- What it does: joins a rover's beacon mast to its deck, so the mast can be taken off for transport.
- Mast: a square aluminium tube, 45 outside with a 3 mm wall, 717 long, standing upright on the part's centre.
- Deck: an 8 mm aluminium plate with four M6 threads on a 72 mm square round the same centre.
- Load: a hand that steadies the rover may push 100 N sideways at the mast's top.
- Used outdoors in showers, on rough ground.
- One a year.

A push of 100 N at about 725 mm gives 73 N m at the deck. Two of the four screws, acting over the 82 mm to the far edge, then pull with about 440 N each, which M6 threads in an 8 mm deck hold easily.

The part is a plain plate of 6061-T6, laser-cut and drilled, and welded to the tube. Welding softens the alloy round the joint, so I keep the stress low: the screws lie 13.5 mm outside the tube's wall, and 8 mm of plate bends there by only about 12 MPa.

It is 92 mm square, with 10 mm corners. That leaves 10 mm from each screw's centre to the edge, and room for a socket head beside the weld. The four holes are 6.6 mm.

The model, in CadQuery:

```python
"""Mast foot."""

import cadquery as cq

FOOT_W, FOOT_T, FOOT_BOLT_PITCH = 92, 8, 72
CLEAR = {3: 3.4, 4: 4.5, 5: 5.5, 6: 6.6, 8: 9, 10: 11}

result = (
    cq.Workplane("XY")
    .rect(FOOT_W, FOOT_W)
    .extrude(FOOT_T)
    .edges("|Z")
    .fillet(10)
    .faces(">Z")
    .workplane(origin=(0, 0, FOOT_T))
    .rarray(FOOT_BOLT_PITCH, FOOT_BOLT_PITCH, 2, 2)
    .hole(CLEAR[6])
)
```
